- Housing of a switch module that a child snaps into a toy circuit; 50,000 a year.
- Datum: the top face, midway between two riveted press studs that are 56 mm apart.
- Studs: 2.6 mm shanks with 7 mm flanges, through 2 mm of plastic. Below each sits a socket 12.2 mm in diameter, whose face is 6.7 mm under the datum and must stand free.
- Slide switch: a frame 12.8 × 6 mm on the top face, centred 5 mm off the stud line and lying along it.
- Its three pins are 3 mm apart, up to 0.9 mm wide. Two 1.2 mm lugs, 10.8 mm apart, are staked from below.
- Inside: thin wires from the pins to both studs, closed in from below by a welded cover, 1.2 mm thick with a weld ridge 0.3 mm high.
- Load: a 50 N thumb over either stud.
- Edges must be kind to small hands.

The body is a shallow box, open below for staking, riveting and soldering. ABS moulds cleanly, stakes to the pieces on it and welds to a cover of the same plastic.

Its outline follows the two sockets: 76 × 20 mm with round ends. The top is 2 mm thick, as the rivets need. A thumb's 50 N goes from the stud's flange, at about 1.5 MPa, through this plastic to the socket. The box is 6.5 mm deep, so the sockets stand 0.2 mm proud and make contact first.

The 1.8 mm skirt is stepped at its lower edge. The step leaves a ledge 0.7 mm wide, 1.5 mm up, for the cover. Lug holes are 1.4 mm, and the pins share one slot. The upper edge is rounded by 0.6 mm. Draft of 1 degree lets the box leave a plain two-part mould, as no hole faces sideways.

The model, in CadQuery:

```python
"""Switch body. Its top is on z = 0, and its studs are on the y axis."""

import cadquery as cq

DRAFT = 1
WALL = 2  # thickness of the top
GRID = 28
RIVET_HOLE = 2.7
SKIRT = 1.8
COVER_T = 1.2
LEDGE = 0.7
RIDGE_H = 0.3
SEAM_INSET, SEAM_W, SEAM_DEEP = 1.3, 0.4, 0.25  # the seam round the top, moulded as a groove
PIN_D = 1.2
PIN_HOLE = 1.4
SWITCH_W, SWITCH_H = 20, 6.5
SLIDE_X = 5
SLIDE_PIN_PITCH = 3
SLIDE_LUG_Y = 5.4
EYE_D, EYE_PITCH = 2.5, 21


def switch_plan(inset, z=0):
    width = SWITCH_W - 2 * inset
    return cq.Workplane("XY", origin=(0, 0, z)).slot2D(2 * GRID + width, width, 90)


body = switch_plan(0, -SWITCH_H).extrude(SWITCH_H, taper=DRAFT).faces(">Z").edges().fillet(0.6)
cavity = (
    switch_plan(SKIRT, -SWITCH_H)
    .extrude(SWITCH_H - WALL, taper=DRAFT)
    .faces(">Z")
    .edges()
    .fillet(0.6)
)
cover_seat = switch_plan(SKIRT - LEDGE, -SWITCH_H).extrude(COVER_T + RIDGE_H)
seam = (
    switch_plan(SEAM_INSET)
    .extrude(-SEAM_DEEP)
    .cut(switch_plan(SEAM_INSET + SEAM_W).extrude(-SEAM_DEEP))
)
holes = (
    cq.Workplane("XY")
    .pushPoints([(0, -GRID), (0, GRID)])
    .circle(RIVET_HOLE / 2)
    .pushPoints([(SLIDE_X, -EYE_PITCH / 2), (SLIDE_X, EYE_PITCH / 2)])
    .circle(EYE_D / 2)
    .pushPoints([(SLIDE_X, -SLIDE_LUG_Y), (SLIDE_X, SLIDE_LUG_Y)])
    .circle(PIN_HOLE / 2)
    .pushPoints([(SLIDE_X, 0)])
    .slot2D(2 * SLIDE_PIN_PITCH + PIN_D + 0.4, PIN_D + 0.4, 90)
    .extrude(-WALL)
)

result = body.cut(cavity).cut(cover_seat).cut(seam).cut(holes)
```
